A cabinet's floor is a 2 mm steel sheet, 1,200 wide and 1,000 deep, welded round its edge to base rails. This part crosses the middle from side to side and keeps the sheet from sagging. It spans between the two steel side rails, whose inner faces are 1,144 mm apart and 50 high, and its top must be level with theirs so that the sheet rests on it. Below the rails there is 112 mm of air to the shop floor. The worst load is a fitter's knee, 800 N at mid-span, and the sag there should stay under 1 mm. Dry indoor use; 25 a year.

A beam between two rails, loaded from above and welded at both ends, wants a closed section that is as deep as the rails. I take S235 box tube, 50 x 50 with a 3 mm wall, sawn square at 1,144 mm. Its ends are as high as the rails and are welded all round. The sheet runs over the two top seams, so these are ground flush, and the flat top carries the sheet.

With I of about 201,000 mm⁴, 800 N at mid-span gives 800 x 1,144 / 4 = 229 N m. That is 28 MPa, and about 0.6 mm of sag if the welded ends are taken as free to turn. Going deeper would only hang below the rails.

Both ends are closed by the welds, so the hot air needs a way out. One 5.5 mm vent in the middle of the top face does that, and the sheet covers it later. Nothing screws into this tube, so it has no other holes.

The part in build123d (millimetres):

```python
"""Floor bearer."""

from build123d import *

RIGHT = (1, 0, 0)
FRONT = (0, -1, 0)
REAR = (0, 1, 0)
DOWN = (0, 0, -1)
UP = (0, 0, 1)
BOTH = (-1, 1)
RIVET_NUT = {5: 7, 6: 9}


def facing(way, points):
    """Places at these points, with their z along way: the side that a screw comes from."""
    return [Location(Plane(p, x_dir=REAR if way[0] else RIGHT, z_dir=way)) for p in points]


def on(origin, places):
    return [origin * p for p in places]


def within(origin, places):
    return on(origin.inverse(), places)


def pair(x, y, centre=(0, 0)):
    return [(centre[0] + s * x, centre[1] + s * y) for s in BOTH]


def four(x, y, centre=(0, 0)):
    return [(centre[0] + s * x, centre[1] + t * y) for s in BOTH for t in BOTH]


def level(points, z, way=UP):
    return facing(way, [(x, y, z) for x, y in points])


FRAME_X, FRAME_Y, FRAME_LOW, FRAME_TOP = 622, 520, 112, 1835
TUBE, TUBE_WALL, TUBE_R, DEEP_TUBE, FLAT_TUBE, TUBE_VENT = 50, 3, 4, 80, 40, 5.5
IN_X, IN_Y = FRAME_X - TUBE, FRAME_Y - TUBE
MID_X, MID_Y = FRAME_X - TUBE / 2, FRAME_Y - TUBE / 2
WAIST_Z = 770
BASE_Z, TOP_Z = FRAME_LOW + TUBE / 2, FRAME_TOP - FLAT_TUBE / 2
FLOOR_Z = FRAME_LOW + TUBE
WAIST_TOP = WAIST_Z + DEEP_TUBE / 2
CEILING = FRAME_TOP - FLAT_TUBE
BEARER_Y = (-152, 248)
BEAM_Y = (-140, 185)
UPPER_MULLION_X = 153
FOOT_X = 541
FOOT_STUD = 24
SKIN, DOOR_SKIN = 1.5, 2
SIDE_X = FRAME_X + SKIN
POST_SCREW_X = 540
POST_TAB_Z = (BASE_Z - 7, WAIST_Z, TOP_Z)
PANEL_ROW_Y, LOWER_ROW_Z, UPPER_ROW_Z = 240, (746,), (793, 1800)
LOWER_EDGE_Z, UPPER_EDGE_Z = (233, 620), (940, 1305, 1715)
REAR_SCREW_X = (-440, -150, 150, 440)
CURTAIN = 36
CURTAIN_OFFSET = 33
CURTAIN_BRACKET_T = 4
CURTAIN_BRACKET_Z = (1066, 1520)
CURTAIN_FIX_Z = 15
GUARD_BAR = 16
GUARD_BAR_T = 10
GUARD_BAR_Z = CEILING - SKIN - GUARD_BAR / 2
LAMP_AT = (-128, BEAM_Y[0])
LAMP_SCREW_X = 102
JUNCTION_X, JUNCTION_SCREW_X, GUARD_SWITCH_X, GUARD_SCREW_X = -85, 74, 150, 118
DECK_T = 20
DECK_Z = WAIST_TOP + DECK_T
PLATE_X = -245
PLATE_T = 3
FLOOR_BEARER = Pos(0, 0, BASE_Z)
CURTAIN_X = (CURTAIN / 2 + 1 - IN_X, UPPER_MULLION_X - CURTAIN_OFFSET)
GUARD = facing(FRONT, [(UPPER_MULLION_X, -FRAME_Y, GUARD_BAR_Z)])[0]
PANEL = facing(FRONT, [(PLATE_X, BEARER_Y[0] - TUBE / 2 - PLATE_T, FLOOR_Z + DOOR_SKIN)])[0]


def side_screws(points):
    return [p for s in BOTH for p in facing((s, 0, 0), [(s * SIDE_X, y, z) for y, z in points])]


LOWER_SIDE_SCREWS, UPPER_SIDE_SCREWS = (side_screws([(s * y, z) for y, heights in ((PANEL_ROW_Y, rows), (MID_Y, edges)) for z in heights for s in BOTH])
                                        for rows, edges in ((LOWER_ROW_Z, LOWER_EDGE_Z), (UPPER_ROW_Z, UPPER_EDGE_Z)))
POST_SCREWS = [p for s in BOTH for p in facing((0, s, 0), [(t * POST_SCREW_X, s * (FRAME_Y + SKIN), z) for t in BOTH for z in POST_TAB_Z])]
REAR_LOWER_SCREWS, REAR_UPPER_SCREWS = (facing(REAR, [(x, FRAME_Y + SKIN, z) for z in rows for x in REAR_SCREW_X]) for rows in ((BASE_Z, LOWER_ROW_Z[0]), (UPPER_ROW_Z[0], TOP_Z)))
ROOF_SCREWS = level([*four(MID_X, 300), *four(300, MID_Y)], FRAME_TOP + SKIN)
HEADER_SCREWS = level([(x, -MID_Y) for x in (-480, -230, 20)], CEILING - SKIN, DOWN)
DECK_SCREWS = level([*[(s * 500, y) for y in (*BEARER_Y, MID_Y) for s in BOTH], (-500, -MID_Y), (40, -MID_Y)], DECK_Z - 7)
CURTAIN_FIX_SCREWS = facing(REAR, [(x, CURTAIN_BRACKET_T - IN_Y, z + s * CURTAIN_FIX_Z) for x in (CURTAIN_X[0] - CURTAIN_OFFSET, UPPER_MULLION_X) for z in CURTAIN_BRACKET_Z for s in BOTH])
GUARD_SCREWS = on(GUARD, level(pair(12, 0), GUARD_BAR_T))
CEILING_SCREWS = level([*pair(LAMP_SCREW_X, 0, LAMP_AT), *pair(JUNCTION_SCREW_X, 0, (JUNCTION_X, MID_Y)), *pair(GUARD_SCREW_X, 0, (GUARD_SWITCH_X, MID_Y))], CEILING - 4, DOWN)
PANEL_TOP_SCREWS = on(PANEL, level(pair(260, 0, (0, WAIST_Z - FLOOR_Z - DOOR_SKIN)), 0))
FRAME_NUTS = [(LOWER_SIDE_SCREWS + UPPER_SIDE_SCREWS + POST_SCREWS + REAR_LOWER_SCREWS + REAR_UPPER_SCREWS + ROOF_SCREWS + HEADER_SCREWS, 6, SKIN),
              (DECK_SCREWS, 6, DECK_T - 7), (CURTAIN_FIX_SCREWS, 5, CURTAIN_BRACKET_T), (GUARD_SCREWS, 5, GUARD_BAR_T), (CEILING_SCREWS, 5, 4), (PANEL_TOP_SCREWS, 5, PLATE_T)]


def drill(places, d, depth, start=0, mode=Mode.SUBTRACT):
    """Holes from start to depth under the places."""
    with Locations(*[p * Pos(0, 0, -(start + depth) / 2) for p in places]):
        Cylinder(d / 2, depth - start, mode=mode)


size = (2 * IN_X, TUBE, TUBE)
place = FLOOR_BEARER
wall = TUBE_WALL
radius = TUBE_R
studs = False

axis = size.index(max(size))
plane = (Plane.YZ, Plane.ZX, Plane.XY)[axis]
width, height = size[(axis + 1) % 3], size[(axis + 2) % 3]
with BuildPart() as piece:
    with BuildSketch(plane):
        RectangleRounded(width, height, radius)
        RectangleRounded(width - 2 * wall, height - 2 * wall, max(radius - wall, 1), mode=Mode.SUBTRACT)
    extrude(amount=size[axis] / 2, both=True)
    for screws, m, grip in FRAME_NUTS:
        meeting = [p for p in within(place, screws) if all(abs(v) < s / 2 for v, s in zip((p * Pos(0, 0, -grip - 1)).position, size))]
        if meeting:
            drill(meeting, RIVET_NUT[m], grip + wall + 1, grip)
    if studs:
        drill(level(pair(FOOT_X, 0), -height / 2, DOWN), FOOT_STUD + 1, wall + 1)
    drill(facing(REAR, [(0, size[1] / 2, 0)]) if axis == 2 else level([(0, 0)], size[2] / 2), TUBE_VENT, wall + 1)

result = piece.part
```
